A 6.8 kg battery pack, 320 × 124 × 95 mm, stands in a steel pan in a robot's chassis. Two straps of fixed height hold it down. The pack's height varies by 1 mm either way, and it must neither rattle nor be crushed. Please design the cushion under it, two to a robot, one near each end. With the straps tight, the pack's underside is 5.5 mm above the pan's floor. The pan is 125 mm wide inside, with 1.5 mm radii at the foot of its walls. Button-head M5 screws stand in its floor, 146 mm from the middle on the long axis, with heads 9.5 across. We need 120 a year.

The straps fix the height, so the cushion has to take up the pack's tolerance. Foam 8 mm thick is squeezed by 2.5 mm at the nominal height, and by 1.5 to 3.5 mm over the whole range, so a foam that is firm enough always holds the pack.

Each pad is a strip 24 × 116 mm, laid across the pan. It stays 4.5 mm clear of each wall and so of the fold's radius. Centred 120 mm from the middle it ends at 132, while the screw heads begin at about 141. The pack's weight alone puts 33 N on 2,770 mm², about 12 kPa. At the least squeeze, 1.5 of 8 mm or 19%, the foam must push back harder than that, or the pack sinks away from the straps and rattles. So it has to be a closed-cell EPDM sponge rated at 35 to 63 kPa for 25% squeeze: at 19% that gives about 26 kPa at least, twice the weight. At the greatest squeeze, 3.5 of 8 mm or 44%, the firmest such sponge pushes with roughly 2.5 times its 63 kPa, about 160 kPa or 440 N a pad. Less the pack's weight, the two straps then press on its top with about 820 N in all, and the pack's maker must confirm that the case bears this.

It is cut from foam sheet, with 4 mm corners that are less likely to peel, and stuck to the pan so that it stays put when the pack is lifted out.

The part in build123d (millimetres):

```python
"""Battery pad. Foam, stuck to the tray; the straps' screws draw the battery down into it, which takes up 1 mm either way in the pack's height."""

from build123d import *

PAD_SIZE = (24, 116, 8)


def pad(size, r, plane=Plane.XY, at=((0, 0),)):
    """Rectangles with round corners; full slots where r is half the width."""
    with BuildSketch(plane) as sketch:
        with Locations(*at):
            if 2 * r < min(size[:2]):
                RectangleRounded(*size[:2], r)
            else:
                SlotOverall(max(size[:2]), min(size[:2]), rotation=90 * (size[1] > size[0]))
    return sketch.sketch


with BuildPart() as part:
    extrude(pad(PAD_SIZE, 4), PAD_SIZE[2])

result = part.part
```
